A child focuses a microscope with this part, one on each side.

- Datum: the outer face of a 30 mm round boss on the arm. The knob must not rub on it.
- Shaft: steel, standing 17.5 mm out of the datum. It is 3 mm across for the first 8 mm; then a short step leads to a knurled end of 2.5 mm across, about 9 mm long.
- The knob goes on last, from outside, and must not work loose.
- Torque: the drive behind it slips at 0.1 N m or less. Small fingers should reach that easily, and make movements of a fraction of a degree.
- The shaft's end must not show.
- Two per microscope: 100,000 a year.

Fine movement asks for a large rim, and a low price for little plastic. The knob is a hollow ABS cone, 34 mm across at the arm, 28 mm at the end and 19 mm long. At the 17 mm rim, 0.1 N m needs only 6 N, and one degree is 0.3 mm of finger travel.

Sixteen flutes, 0.9 mm deep, give grip. They run parallel to the slanted side and out at the end, so the mould opens without slides. They begin 2 mm from the arm side, which leaves a plain ring there. The wall is 2.6 mm thick and keeps about 1.7 mm under the flutes.

Inside, a 7.4 mm boss with four ribs carries the torque. Its bore starts wide as a lead-in, then presses with 0.03 mm on the 3 mm shaft and on the knurled 2.5 mm end. It is blind, with 2 mm of end wall over the shaft.

Pushed home on the shaft, the knob stands 0.5 mm off the boss.

The part in FreeCAD (millimetres):

```python
"""Knob. Its arm side is z = 0, 0.5 mm out from the face of the arm's boss, and z points away from the arm.

knob_x is the distance from the middle of the shaft to z = 0.
"""

from math import acos, degrees, radians, sqrt, tan
import FreeCAD as App
import Part
from FreeCAD import Vector

wall = 2
draft = 1
knob_x = 21.5
knob_d = 34
knob_end_d = 28
knob_l = 19
knob_flutes = 16
shaft_d = 3
shaft_l = 77
shaft_end_d, shaft_end_l = 2.5, 9  # diameter and length of the shaft's knurled end


def post(d, z0, z1, taper=draft):
    """A round boss or cored hole, d across at z0, that narrows toward z1."""
    h, base, axis = abs(z1 - z0), Vector(0, 0, z0), Vector(0, 0, z1 - z0)
    if taper:
        return Part.makeCone(d / 2, d / 2 - h * tan(radians(taper)), h, base, axis)
    return Part.makeCylinder(d / 2, h, base, axis)


def pad(w, l, z0, z1, taper=draft):
    """A rectangular pad or pocket, w by l at z0, that narrows toward z1."""
    h = abs(z1 - z0)
    inset = h * tan(radians(taper))
    x, y = w / 2, l / 2
    # A wedge narrows along its own y
    solid = Part.makeWedge(-x, 0, -y, inset - y, inset - x, x, h, y, y - inset, x - inset)
    solid.Placement = App.Placement(Vector(0, 0, z0), App.Rotation(Vector(0, 1, 0), Vector(0, 0, z1 - z0)))
    return solid


slope, depth = degrees(acos(knob_l / sqrt(knob_l**2 + (knob_d - knob_end_d) ** 2 / 4))), shaft_l / 2 - knob_x

flute = post(5.8, 2, knob_l + 2, taper=0).rotated(Vector(0, 0, 0), Vector(0, 1, 0), -slope)
flute = flute.translated(Vector(knob_d / 2 + 2, 0, 0))
flutes = [
    flute.rotated(Vector(0, 0, 0), Vector(0, 0, 1), (180 + 360 * i) / knob_flutes)
    for i in range(knob_flutes)
]

knob = Part.makeCone(knob_d / 2, knob_end_d / 2, knob_l)
knob = knob.makeFillet(1.5, [e for e in knob.Edges if e.BoundBox.ZMin > knob_l - 0.01])
knob = knob.cut(flutes)
knob = knob.cut(post(knob_d - 5.2, 0, knob_l - wall, taper=slope))
knob = knob.fuse(post(7.4, knob_l - wall, 0))
knob = knob.fuse(pad(25, 1.2, knob_l - wall, knob_l - 8, taper=0.6))
knob = knob.fuse(pad(1.2, 25, knob_l - wall, knob_l - 8, taper=0.6))
# A lead-in, then press fits on the shaft and on its knurled end
knob = knob.cut(post(shaft_d + 0.5, 0, 5))
knob = knob.cut(post(shaft_d - 0.03, 0, depth - shaft_end_l, taper=0))
knob = knob.cut(post(shaft_end_d - 0.03, 0, depth, taper=0))

result = knob.removeSplitter()
Part.show(result)
```
